- Seals a flat connector plate, 166 x 154 mm, against the milled face of a cast box.
- The casting's rim is 156 mm high outside and, with its draft, 167 to 173 mm wide. Its opening is 156 x 144 mm, with an 18 mm round boss at each screw.
- Screws: four M5, at ±74 and ±67 mm from the middle. A metal washer, 10 mm across, sits on each and holds the gap at 1 mm.
- The plate is opened for service and has to go back without fresh sealant.
- Outside: paint mist and splashes, IP54. Inside: clean air at about 2 mbar over the booth.
- 300 a year.

With the gap fixed at 1 mm by the washers, the seal must be soft enough not to bow the plate, yet fill small faults in both faces. I choose closed-cell foam, 1.5 mm thick, which the gap squeezes by a third. It is self-adhesive, so it stays on one face when the plate comes off.

The outline follows the plate, 166 x 154 mm. A band 5 mm wide ends exactly at the casting's opening, so none of it hangs into the box.

At each screw the band grows into an eye, 15.6 mm across, which lies fully on the 18 mm boss. Its 10.6 mm hole leaves the washer free, so that metal meets metal there. The shape is cut by laser from sheet, and a change needs no new tool.

The model, in CadQuery:

```python
"""Socket gasket."""

import cadquery as cq

GASKET_W = 5
SOCKET_GASKET_T = 1.5
SOCKET_BOX_W = 170
SOCKET_BOX_H = 156
SOCKET_SCREWS = (SOCKET_BOX_W - 22, SOCKET_BOX_H - 22)
SCREW_HOLE = 10.6


def oblong(w, h, r):
    return cq.Workplane("XY").rect(w, h).extrude(SOCKET_GASKET_T).edges("|Z").fillet(r)


def screw_discs(diameter):
    return cq.Workplane("XY").rarray(*SOCKET_SCREWS, 2, 2).circle(diameter / 2).extrude(SOCKET_GASKET_T)


w, h, r = SOCKET_BOX_W - 4, SOCKET_BOX_H - 2, 9

result = (
    oblong(w, h, r)
    .cut(oblong(w - 2 * GASKET_W, h - 2 * GASKET_W, r - GASKET_W))
    .union(screw_discs(SCREW_HOLE + 2 * 2.5))
    .cut(screw_discs(SCREW_HOLE))
)
```
